We need the larger of two push keys that sit side by side in a robot's deck. Datum: the top of the switch button under the key's centre, heights upward.

The switch needs 1.6 N and travels 0.25 mm. The deck's bore is 29.4 mm across, from 2.8 to 8.4 high, with a shoulder round its lower end that faces down. A keeper plate, top at 0.3, is screwed on from below; it has an 11 mm hole round the switch. The key's face should be level with the lid around it, at 12.4.

The second key is a disc 22.6 mm across, centred 20.5 mm in front of yours, and moves on its own. The two should read as one figure of eight. Tolerances must never hold the switch down. Dry fingers, dust; 60,000 a year.

Two discs of 29 and 22.6 mm on centres 20.5 mm apart overlap, so this key gives way: a bite 23.1 mm across leaves 0.25 mm round its neighbour.

It is a hollow ABS cap with a 1.8 mm top and 1.6 mm sides, 1.5 mm along the bite, open below so that it leaves the mould straight. A flange 32 mm across catches under the deck's shoulder and keeps the key in. The flange rests 0.4 mm below that shoulder, so height errors become play and do not press the switch. The keeper lies 0.6 mm beneath it, more than the 0.25 mm stroke.

A stem in the middle meets the button. A solid 3 mm pin, with its draft, would be 3.4 mm thick where it joins the 1.8 mm top, and would leave a sink mark in the middle of the face. So the stem is a cross of two ribs, 3 mm across and 1 mm thick where they join the top; they thin to 0.8 mm at the button. The gate sits on the flange, where nobody sees its mark.

The part in FreeCAD (millimetres):

```python
"""Power key, the larger of the two. Its axis is x = y = 0, and the front is toward -y.

Heights are the robot's: the top of the switch button, the brief's datum, lies at z = 66.6.
The y values of the two keys below are the robot's too; only their difference counts here.
"""

import math
import FreeCAD as App
import Part
from FreeCAD import Vector

SLIGHT = 0.6  # draft of tall walls and bores
POWER_KEY, HOME_KEY = (-110.5, 29), (-131, 22.6)  # y and diameter
KEY_TOP_Z = 79
KEY_GUIDE_Z = 69
KEY_FOOT_Z = 67.5
BOARD_Z, BOARD_T = 60, 1.6


def tan(angle):
    return math.tan(math.radians(angle))


def peg(x, y, d, z0, z1, draft=0):
    """A round prism, d across at z0."""
    h, base = z1 - z0, Vector(x, y, z0)
    return Part.makeCone(d / 2, d / 2 - h * tan(draft), h, base) if draft else Part.makeCylinder(d / 2, h, base)


def rib(x, y, z0, z1, draft):
    """A rib on the key's axis, x by y across at z0; it narrows on its way down to z1."""
    h, lean = z0 - z1, (z0 - z1) * tan(draft)
    wedge = Part.makeWedge(-x / 2, 0, -y / 2, -y / 2 + lean, -x / 2 + lean,
                           x / 2, h, y / 2, y / 2 - lean, x / 2 - lean)
    wedge.Placement = App.Placement(Vector(0, 0, z0), App.Rotation(Vector(1, 0, 0), -90))
    return wedge


def key_stem():
    """A cross of two ribs, thin enough at the top to leave no sink mark in the face."""
    return [rib(x, y, KEY_TOP_Z - 1, BOARD_Z + BOARD_T + 5, SLIGHT) for x, y in ((3, 1), (1, 3))]


d, home, foot = POWER_KEY[1], HOME_KEY[0] - POWER_KEY[0], KEY_FOOT_Z
key = peg(0, 0, d, KEY_GUIDE_Z, KEY_TOP_Z, SLIGHT).fuse(peg(0, 0, d + 3, foot, KEY_GUIDE_Z))
key = key.cut(peg(0, home, HOME_KEY[1] + 0.5, foot, KEY_TOP_Z, -SLIGHT))
key = key.cut(peg(0, 0, d - 3.2, foot, KEY_TOP_Z - 1.8, SLIGHT).cut(peg(0, home, HOME_KEY[1] + 3.5, foot, KEY_TOP_Z, -SLIGHT)))
key = key.multiFuse(key_stem()).removeSplitter()

result = key
Part.show(result)
```
